Fixed half of the folding joint between a drone's frame and one of its arms. 8,000 a year, for left and right arms.

Datum: middle of the joint's face; x outward along the arm, y toward the hinge pin, z along the pin.

- The frame's socket is 50 mm in bore and 50 mm deep, with its face at x = -38. M6 screws enter it at x = -62 from above and below. The vertical is turned 25.5 degrees from z, one way or the other by hand.
- Hinge pin: 10 mm, at y = 37. The arm's knuckle is 30 mm wide and swings 132 degrees.
- The lock lever turns on an 8 mm pin at x = -13, y = -29. Its cheeks pass 11.2 mm to each side of the middle. It opens 53 degrees, until its tail rests on this part.
- Five lines, of 8, 7, 7, 5 and 4 mm, pass through the middle. A liner, 40 mm outside and 10 mm long, sits in the face.
- Rotor lift of 590 N acts 772 mm out. It puts up to 9 kN on either pin.
- Wet, dirty, folded daily.

Up to 9 kN on the 8 mm lock pin, with only 2.5 mm of metal over it, is by my estimate too much for a die casting with about 160 MPa yield. Forged 7075-T73 has about 400 MPa, and 8,000 a year pay for the dies.

It is forged solid, then drilled through at 39 mm for the lines. The spigot is turned to 49.96 mm. At its shoulder 590 N x 0.81 m makes 478 N m, or 62 MPa in that ring.

The barrel is 58 mm across. Two lugs, each 9.3 mm thick, hold the hinge pin on both sides of the knuckle, with 0.2 mm of play a side. The lock's lug is 22 mm wide and runs on as a rib to the joint's face, so the pin pushes into solid metal. Behind it a milled floor stops the open lever.

Two crossed pairs of M6 threads, at plus and minus 25.5 degrees, let one part serve both hands. The lock pin's hole is reamed to 7.98 mm, so the pin sits tight. But a pin of 8.01 mm leaves about 200 MPa of lasting tension round that hole, and in the wet forged 7075-T6 can crack under it, with the arm in flight. So the temper is T73, which withstands about 300 MPa of such tension. It yields at about 400 MPa, against 500 MPa for T6, but that is still far above the 62 MPa in the spigot and the 51 MPa with which 9 kN press on the 8 x 22 mm under the lock pin.

CAD program (FreeCAD, mm):

```python
"""Hinge base, forged in 7075-T73."""

import FreeCAD as App
import Part
from FreeCAD import Vector
from math import acos, atan2, cos, degrees, hypot, radians, sin, sqrt, tan

FORGE_DRAFT, FORGE_STOCK, FORGE_FILLET, FORGE_EDGE = 3, 1, 3, 1.5
CORNER_FACE = 330
CORNER_DEPTH = 50
SPIGOT_D, SPIGOT_SCREW_X = 50, -24
HINGE_RADIUS = 368
HINGE_CANT = 25.5
BARREL_D = 58
CABLE_BORE = 40
THROUGH_BORE = 39
PIN_Y, PIN_D, KNUCKLE_R, KNUCKLE_W, KNUCKLE_PLAY, FORK_W, FORK_DEPTH = 37, 10, 11.5, 30, 0.2, 49, 15
LUG_FOOT = (-39, 11)
BASE_SHOULDER = CORNER_FACE - HINGE_RADIUS
LOCK_Y = -29
LEVER_PIVOT_X = -13
LOCK_PIN_D = 8
LOCK_W = 22
LOCK_EYE_R = 6.5
CHEEK_XS = (-29, 32)
SEAT_UNDER = 0.02
FLAT_PLAY = 1
TAIL_FLOOR = -27.4
CUTTER_R = 3.1
LINER_L = 10
SIDES = (1, -1)

ORIGIN, X_AXIS, Z_AXIS = Vector(0, 0, 0), Vector(1, 0, 0), Vector(0, 0, 1)


def spun(outline):
    """A body of revolution about X from its (radius, x) corners."""
    points = [Vector(x, radius, 0) for radius, x in outline]
    return Part.Face(Part.makePolygon([*points, points[0]])).revolve(ORIGIN, X_AXIS, 360)


def turned_solid(profile):
    return spun([(0, profile[0][1]), *profile, (0, profile[-1][1])])


def rounded_outline(corners):
    """A flat face from (x, y) or (x, y, radius) corners."""
    stops = []
    for i, (x, y, *radius) in enumerate(corners):
        corner = Vector(x, y, 0)
        if not radius:
            stops.append([corner])
            continue
        before, after = corners[i - 1], corners[(i + 1) % len(corners)]
        back = (Vector(before[0], before[1], 0) - corner).normalize()
        on = (Vector(after[0], after[1], 0) - corner).normalize()
        half = back.getAngle(on) / 2
        reach = radius[0] / tan(half)
        middle = corner + (back + on).normalize() * (radius[0] / sin(half) - radius[0])
        stops.append([corner + back * reach, middle, corner + on * reach])
    edges = []
    for i, stop in enumerate(stops):
        if len(stop) == 3:
            edges.append(Part.Arc(*stop).toShape())
        edges.append(Part.LineSegment(stop[-1], stops[(i + 1) % len(stops)][0]).toShape())
    return Part.Face(Part.Wire(edges))


SPIGOT_END, BARREL_R = BASE_SHOULDER - CORNER_DEPTH + 1, BARREL_D / 2
CHEEK_Y, WEB_Y, FORK_FLOOR = LOCK_Y + LOCK_EYE_R, LOCK_Y - LOCK_EYE_R - 0.5, PIN_Y - KNUCKLE_R - FORGE_STOCK
FACE_EDGE, LINER_SEAT_L, END_STOCK = FORK_FLOOR + 0.8, LINER_L + 1, FORGE_STOCK + BARREL_R * tan(radians(FORGE_DRAFT))
SPIGOT = [(SPIGOT_D / 2 - 1.02, SPIGOT_END), (SPIGOT_D / 2 - 0.02, SPIGOT_END + 1), (SPIGOT_D / 2 - 0.02, BASE_SHOULDER), (BARREL_R + 1, BASE_SHOULDER)]
SPIGOT_MOUTH = [(THROUGH_BORE / 2 + 1, SPIGOT_END), (THROUGH_BORE / 2, SPIGOT_END + 1)]


def forged_profile(at, angle, reach, height):
    """An upright section that reaches so far from a point, with stock on its top, draft and a rounded edge."""
    top = height + FORGE_STOCK
    face = rounded_outline([(0, 0), (reach, 0), (reach - top * tan(radians(FORGE_DRAFT)), top, FORGE_EDGE), (0, top)])
    return face.rotated(ORIGIN, X_AXIS, 90).rotated(ORIGIN, Z_AXIS, angle).translated(at)


def blended(barrel, lug, side):
    """The barrel with a lug on its +y or -y side, and a fillet where the lug leaves it."""
    body = barrel.fuse(lug).removeSplitter()
    seam = [
        e for e in body.Edges
        if all(abs(hypot(v.Y, v.Z) - BARREL_R) < 0.001 for v in e.Vertexes)
        and SPIGOT_END < e.CenterOfMass.x < BARREL_R - 0.1
        and e.CenterOfMass.y * side > 0
        and e.CenterOfMass.z > 0.1
    ]
    return body.makeFillet(FORGE_FILLET, seam)


def base_forging():
    # the upper half of a solid barrel
    start = SPIGOT_END - FORGE_STOCK
    left, top, right = Vector(start, BARREL_R, 0), Vector(start, 0, BARREL_R), Vector(start, -BARREL_R, 0)
    half_disc = Part.Face(Part.Wire([Part.Arc(left, top, right).toShape(), Part.LineSegment(right, left).toShape()]))
    half = half_disc.extrude(Vector(BARREL_R - start, 0, 0))

    # the web leaves the pin's eye on a tangent and runs to the foot
    centre, foot, eye_r = Vector(0, PIN_Y, 0), Vector(*LUG_FOOT, 0), KNUCKLE_R + 0.3
    spoke = foot - centre
    angle = atan2(spoke.y, spoke.x) - acos(eye_r / spoke.Length)
    run = spoke - Vector(cos(angle), sin(angle), 0) * eye_r
    section = forged_profile(centre, degrees(angle), eye_r, FORK_W / 2)
    inner = centre + run
    core = rounded_outline([(0, PIN_Y), (inner.x, inner.y), (BARREL_R, 0), (BARREL_R, PIN_Y)])
    web = section.extrude(run).fuse(core.extrude(Vector(0, 0, FORK_W / 2 + FORGE_STOCK))).removeSplitter()
    half = blended(half, web, 1)

    # the lock's rib
    crest, root = LOCK_Y - LOCK_EYE_R - 1.6 * FORGE_STOCK, -THROUGH_BORE / 2
    rib_start = LEVER_PIVOT_X - LOCK_EYE_R - 2
    rib = forged_profile(Vector(BARREL_R, root, 0), 180, BARREL_R - rib_start, LOCK_W / 2).extrude(Vector(0, crest - root, 0))
    half = blended(half, rib, -1)

    # the drafted end leaves the stock over the joint's face at the top of the barrel
    lean = BARREL_D * tan(radians(FORGE_DRAFT))
    end = Part.makePolygon([
        Vector(END_STOCK + lean, -BARREL_D, -BARREL_D),
        Vector(BARREL_D, -BARREL_D, -BARREL_D),
        Vector(BARREL_D, -BARREL_D, BARREL_D),
        Vector(END_STOCK - lean, -BARREL_D, BARREL_D),
        Vector(END_STOCK + lean, -BARREL_D, -BARREL_D),
    ])
    half = half.cut(Part.Face(end).extrude(Vector(0, 2 * BARREL_D, 0)))

    # the pin's eye, from the web's tangent round to the inside of the web
    half = half.fuse(section.revolve(centre, Vector(0, 0, -1), 270)).removeSplitter()
    return half.fuse(half.mirror(ORIGIN, Z_AXIS)).removeSplitter()


def cheek_flat():
    """The barrel is flattened on both sides of the lock, where the lever's cheeks lie."""
    start, end, y = CHEEK_XS[0], CHEEK_XS[1] + 3, CHEEK_Y + FLAT_PLAY
    return rounded_outline([(start, y, 4.2), (start, WEB_Y - 5, 4.2), (end, WEB_Y - 5, 4.2), (end, y, 4.2)])


def fork_outline():
    """(x, z): the room between the base's lugs."""
    start, end, half = BASE_SHOULDER + 5, FORK_DEPTH + 5, KNUCKLE_W / 2 + KNUCKLE_PLAY
    return rounded_outline([(x, z, 6.5) for x, z in ((start, -half), (end, -half), (end, half), (start, half))])


def lug_cut():
    """It leaves the lock's lug, which runs on as a rib to the joint's face, and behind it the floor for the lever's tail."""
    start, crest, low = CHEEK_XS[0], LOCK_Y - LOCK_EYE_R, WEB_Y - 7
    slant = sqrt(0.5)
    pivot = Vector(LEVER_PIVOT_X, LOCK_Y, 0)
    # the cutter's centre where it touches both the floor and the lock's eye
    cutter_y = TAIL_FLOOR - CUTTER_R
    cutter = Vector(LEVER_PIVOT_X - sqrt((LOCK_EYE_R + CUTTER_R) ** 2 - (cutter_y - LOCK_Y) ** 2), cutter_y, 0)
    touch = pivot + (cutter - pivot) * (LOCK_EYE_R / (LOCK_EYE_R + CUTTER_R))
    corner = Vector(start + CUTTER_R, cutter_y, 0)
    floor_start, floor_end = cutter + Vector(0, CUTTER_R, 0), corner + Vector(0, CUTTER_R, 0)
    wall, eye_foot = corner - Vector(CUTTER_R, 0, 0), Vector(LEVER_PIVOT_X, crest, 0)
    return Part.Face(Part.Wire([
        Part.LineSegment(floor_start, floor_end).toShape(),
        Part.Arc(floor_end, corner + Vector(-slant, slant, 0) * CUTTER_R, wall).toShape(),
        *Part.makePolygon([wall, Vector(start, low, 0), Vector(6, low, 0), Vector(6, crest, 0), eye_foot]).Edges,
        Part.Arc(eye_foot, pivot + Vector(-slant, -slant, 0) * LOCK_EYE_R, touch).toShape(),
        Part.Arc(touch, cutter + Vector(slant, slant, 0) * CUTTER_R, floor_start).toShape(),
    ]))


def pin_seat():
    """Both lugs are faced outside, for the pin's head and for its clip."""
    return rounded_outline([(x, y, 4.5) for x, y in ((LUG_FOOT[0], FORK_FLOOR), (FORK_DEPTH + 3, FORK_FLOOR), (FORK_DEPTH + 3, PIN_Y + FORK_DEPTH), (LUG_FOOT[0], PIN_Y + FORK_DEPTH))])


base = base_forging()
base = base.cut(spun([*SPIGOT, (BARREL_R + 1, SPIGOT_END - 5), (0, SPIGOT_END - 5), (0, SPIGOT_END)]))
# the joint's face is milled up to the pin's eyes
base = base.cut(Part.makeBox(5, BARREL_D + FACE_EDGE, 2 * BARREL_D, Vector(0, -BARREL_D, -BARREL_D)))
base = base.cut(turned_solid([*SPIGOT_MOUTH, (THROUGH_BORE / 2, -LINER_SEAT_L), (CABLE_BORE / 2, -LINER_SEAT_L), (CABLE_BORE / 2, 0)]))
fork = fork_outline().rotated(ORIGIN, X_AXIS, 90).translated(Vector(0, FORK_FLOOR, 0))
base = base.cut(fork.extrude(Vector(0, BARREL_R, 0)))
for side in SIDES:
    flat = cheek_flat().translated(Vector(0, 0, side * LOCK_W / 2))
    base = base.cut(flat.extrude(Vector(0, 0, side * BARREL_R)))
base = base.cut(lug_cut().translated(Vector(0, 0, -BARREL_R)).extrude(Vector(0, 0, BARREL_D)))
for side in SIDES:
    seat = pin_seat().translated(Vector(0, 0, side * FORK_W / 2))
    base = base.cut(seat.extrude(Vector(0, 0, side * 5)))
for (x, y), d in (((0, PIN_Y), PIN_D), ((LEVER_PIVOT_X, LOCK_Y), LOCK_PIN_D - SEAT_UNDER)):
    base = base.cut(Part.makeCylinder(d / 2, BARREL_D, Vector(x, y, -BARREL_R)))
for side in SIDES:  # one pair for each hand
    axis = App.Rotation(X_AXIS, side * HINGE_CANT).multVec(Z_AXIS)
    base = base.cut(Part.makeCylinder(3, BARREL_D, Vector(BASE_SHOULDER + SPIGOT_SCREW_X, 0, 0) - axis * BARREL_R, axis))

result = base.removeSplitter()
Part.show(result)
```
